- Closes the top of a turntable housing, keeps its bearings in and carries the yaw motor.
- Datum: the yaw axis and the housing's top face; y to the rear.
- Housing top: 60 mm wide back to y 110, joined to a 73.2 mm circle round the axis. Bosses for 2.9 mm tapping screws at x ±25.5, y 46 and 105.
- Upper bearing flush with the top: outer ring 65 mm outside and 55.4 mm inside. The inner ring, 55.2 mm, turns with a 53.6 mm sleeve that passes upward to a 70 mm flange, 8 mm above the housing.
- NEMA 17 motor hung below at y 60: pilot 22 mm, four M3 on a 31 mm square. Its pinion meshes with a gear round the yaw axis: module 1, 20° teeth, 0.2 mm of backlash.
- A turning deck passes 5.6 mm above the housing; screw heads are up to 2.4 mm high.
- A white foil, 50 × 10 mm, is stuck on near y 97 for a sensor.
- Loads: 32 N from the pinion; the bearings' press fit carries lifting loads.
- 3,000 a year.

Everything this piece does lies in one plane, so it is a flat laser-cut plate without a bend. The height is tight: 5.6 mm less 2.4 mm of screw head leaves 3.2 mm. Steel of 1.9 mm leaves 1.3 mm of running clearance, while 3 mm would leave only 0.2 mm. An aluminium or plastic plate of the same thickness would flex more under the pinion.

The central hole is 60.6 mm. It overlaps the outer ring by 2.2 mm all round and stays 2.7 mm clear of the turning inner ring. The press fit carries lifting loads; this edge only stops a ring that creeps.

A 22.2 mm hole centres the motor on its pilot within 0.1 mm, and the screw holes are 3.4 mm. On the housing's 2.9 mm screws the plate can still shift by 0.25 mm, so the gears could close up by 0.35 mm. That takes 2 × 0.35 × tan 20° = 0.25 mm of backlash, more than the 0.2 mm they have, and they would bind. So the plate is set before its screws are tightened, with hooked gauges 3.4 mm thick in the 3.5 mm gap between the sleeve and the central hole, front and rear. The gears then close up by 0.2 mm at most, which takes 0.15 mm. The outline follows the housing. After tumbling, the plate is painted against rust.

The model, in build123d:

```python
"""Yaw plate."""

import math
from build123d import *

RIB_DRAFT = 0.6
CLEAR_3 = 3.4
HOUSING_R = 36.6
HOUSING_HALF = 30
HOUSING_REAR = 110
PLATE_T, PLATE_SCREWS = 1.9, [(s * 25.5, y) for y in (46, 105) for s in (-1, 1)]
MODULE = 1
YAW_TEETH = 100
YAW_PINION = 20
YAW_MOTOR_Y = MODULE * (YAW_TEETH + YAW_PINION) / 2
YAW_STEPPER = (42.3, 40, 31)


def polar(r, angle, centre=(0, 0)):
    return centre[0] + r * math.cos(math.radians(angle)), centre[1] + r * math.sin(math.radians(angle))


def grid(centre, pitch):
    return [(centre[0] + a * pitch[0] / 2, centre[1] + b * pitch[1] / 2) for a in (-1, 1) for b in (-1, 1)]


YAW_MOTOR_SCREWS = grid((0, YAW_MOTOR_Y), YAW_STEPPER[2:] * 2)  # NEMA 17


def belt(*circles):
    """The face inside a belt round circles (x, y, r), taken anticlockwise; a negative r bends it inward."""
    lines = []
    for (ax, ay, ar), (bx, by, br) in zip(circles, circles[1:] + circles[:1]):
        out = math.degrees(math.atan2(by - ay, bx - ax) - math.acos((ar - br) / math.hypot(bx - ax, by - ay)))
        lines.append((polar(ar, out, (ax, ay)), polar(br, out, (bx, by)), out))
    edges = []
    for (x, y, r), (_, start, before), (end, onward, after) in zip(circles, lines[-1:] + lines, lines):
        sweep = (after - before) % 360 - (360 if r < 0 else 0)
        if r:
            edges.append(Edge.make_three_point_arc(start, polar(r, before + sweep / 2, (x, y)), end))
        edges.append(Edge.make_line(end, onward))
    return Face(Wire(edges))


def rounded(corners, inset=0):
    """The face inside corners (x, y, radius), taken anticlockwise, with its sides moved in by inset."""
    circles = []
    for a, b, c in zip(corners[-1:] + corners, corners, corners[1:] + corners[:1]):
        u, v = (Vector(b[:2]) - Vector(a[:2])).normalized(), (Vector(c[:2]) - Vector(b[:2])).normalized()
        r = max(b[2] - inset, 1) if u.cross(v).Z > 0 else -max(b[2] + inset, 1)
        centre = Vector(b[:2]) + Vector(-u.Y - v.Y, u.X + v.X) * ((r + inset) / (1 + u.dot(v)))
        circles.append((centre.X, centre.Y, r))
    return belt(*circles)


def oblong(x0, x1, y0, y1, r=0, inset=0):
    corners = [(x0, y0, r), (x1, y0, r), (x1, y1, r), (x0, y1, r)]
    return rounded(corners, inset) if r else Face(Wire.make_polygon([c[:2] for c in corners]))


def peg(at, d, z0, z1, draft=RIB_DRAFT, edge=0):
    """A boss, or the pin that leaves a hole: d across at z0, narrowing toward z1, with a radius on its far edge."""
    plane, length = Plane((*at, z0), x_dir=(1, 0, 0), z_dir=(0, 0, z1 - z0)), abs(z1 - z0)
    solid = Solid.make_cone(d / 2, d / 2 - length * math.tan(math.radians(draft)), length, plane) if draft else Solid.make_cylinder(d / 2, length, plane)
    return solid.fillet(edge, solid.faces().sort_by(Axis.Z)[-1 if z1 > z0 else 0].edges()) if edge else solid


def cut(*solids):
    add(list(solids), mode=Mode.SUBTRACT)


def housing_outline(inset=0):
    return oblong(-HOUSING_HALF, HOUSING_HALF, 0, HOUSING_REAR, 5, inset)


def yaw_plate_holes():
    return [((0, 0), 60.6), ((0, YAW_MOTOR_Y), 22.2)] + [(p, CLEAR_3) for p in PLATE_SCREWS + YAW_MOTOR_SCREWS]


def yaw_plate_outline():
    with BuildSketch() as outline:
        add(housing_outline())
        Circle(HOUSING_R)
    return outline.face()


with BuildPart() as plate:
    extrude(yaw_plate_outline(), PLATE_T, dir=(0, 0, 1))
    cut(*[peg(p, d, -1, 3, 0) for p, d in yaw_plate_holes()])

result = plate.part
```
